Fume from a laser weld is caught by a sheet hood on the robot's head. Its top and long sides exist, in 2 mm aluminium; both open ends have to be closed. Six closures are needed a year.

Datum: middle of the hood, level with its flat top; y points to the open end, z up.
- The flat top ends at y = 170 mm and is 176 mm wide there.
- From its corners, sloping edges run down to x = ±185, y = 250, z = −75 mm.
- From there the side walls' edges drop straight to the rim at z = −240 mm.
- Along the slopes the hood's sheet stops short of the straight line between these corners, by 1.6 mm at the top and 0.9 mm at the bottom.
- The closure must meet all these edges closely enough to be welded, and end level with the rim.
- The arm carries the hood, so each closure should stay below 0.7 kg.
- Spatter and hot fume inside.

The edges to be met lie in two planes, one sloping and one upright, so one sheet with one fold closes the end. I take the neighbours' material and thickness, 2 mm 5052-H32, so that all the seams weld alike.

The upper facet widens from 179 mm at the flat top to 367 mm where the reliefs at the fold begin, and its sides are trimmed square to the sheet, 1 mm past the line of the sloping edges. Below the fold the sheet drops 165 mm to the rim. The inner face lies on the edge of the flat top, with 0.05 mm of play at the side walls, so the weld can be laid from outside. At each end of the fold a relief of 3 x 10 mm keeps the corner from tearing.

That 1 mm is for the weld along the slopes. Sides that stopped inside the line, by 2.0 mm at the top and 0.3 mm at the fold, would with the neighbours' own trim leave a gap of 2.8 mm, narrowing to 1.0 mm, which is too wide at the top for 2 mm sheet. Past the line they lie over the neighbours' edges, with a gap of 1.3 mm at most for the filler to bridge.

The area is about 0.09 m², so the part weighs 0.09 × 0.002 × 2,680 = 0.5 kg.

The model, in FreeCAD:

```python
"""Hood end. The origin lies 115 mm above the hood's flat top, in the middle of the hood; y points to the open end, z up."""

import FreeCAD as App
import Part
from FreeCAD import Vector

HOOD_TOP = -115
HOOD_EAVE = -190
HOOD_RIM = -355
HOOD_HALF = (185, 250)
HOOD_FLAT = (88, 170)
HOOD_T = 2
HOOD_LAP = 1  # of the facet's sides past the sloping edges, over the neighbours' sheet


def folded(start, fold, end, t, radius=1.5):
    """The section, square to x, of a sheet folded along these points, which lies to their left; the inside radius is so many times its thickness."""
    a, b = [Vector(1, 0, 0).cross(way).normalize() for way in (fold - start, end - fold)]
    inside = t * radius
    outside = inside + t
    centre = fold - (a + b) * (inside / (1 + a.dot(b)))
    middle = (a + b).normalize()
    return Part.Face(Part.Wire([
        Part.LineSegment(start, centre + a * inside).toShape(),
        Part.Arc(centre + a * inside, centre + middle * inside, centre + b * inside).toShape(),
        Part.LineSegment(centre + b * inside, end).toShape(),
        Part.LineSegment(end, end + b * t).toShape(),
        Part.LineSegment(end + b * t, centre + b * outside).toShape(),
        Part.Arc(centre + b * outside, centre + middle * outside, centre + a * outside).toShape(),
        Part.LineSegment(centre + a * outside, start + a * t).toShape(),
        Part.LineSegment(start + a * t, start).toShape(),
    ]))


def hip(top, eave, along):
    """The cutter that trims a sloping facet square to its sheet, a lap past the hip from top to eave, with a notch at the fold; along points to the side that goes."""
    slope = eave - top
    fall = slope - along * slope.dot(along)
    down = Vector(fall).normalize()
    normal = fall.cross(along).normalize()
    past = along * (HOOD_LAP * slope.Length / fall.Length)  # the lap is measured square to the hip
    a = top + past - slope * 0.2
    b = eave - down * 3 - along * 3
    corners = [
        a,
        eave + past - slope * (3 / fall.Length),
        b,
        b + down * 6,
        b + down * 6 + along * 20,
        a + along * (slope.dot(along) + 20),
    ]
    corners = [p - normal * 30 for p in corners]
    return Part.Face(Part.makePolygon(corners + corners[:1])).extrude(normal * 60)


(x1, y1), (x0, y0) = HOOD_HALF, HOOD_FLAT
section = folded(
    Vector(-x1, y0, HOOD_TOP),
    Vector(-x1, y1 + 0.05, HOOD_EAVE),
    Vector(-x1, y1 + 0.05, HOOD_RIM),
    HOOD_T,
)
part = section.extrude(Vector(2 * x1, 0, 0))
for way in (-1, 1):
    part = part.cut(hip(Vector(way * x0, y0, HOOD_TOP), Vector(way * x1, y1, HOOD_EAVE), Vector(way, 0, 0)))
    corner = Vector(min(way * (x1 - 3), way * x1), y1 - 10, HOOD_EAVE - 10)
    part = part.cut(Part.makeBox(3, 20, 10, corner))  # bend relief

result = part.removeSplitter()
Part.show(result)
```
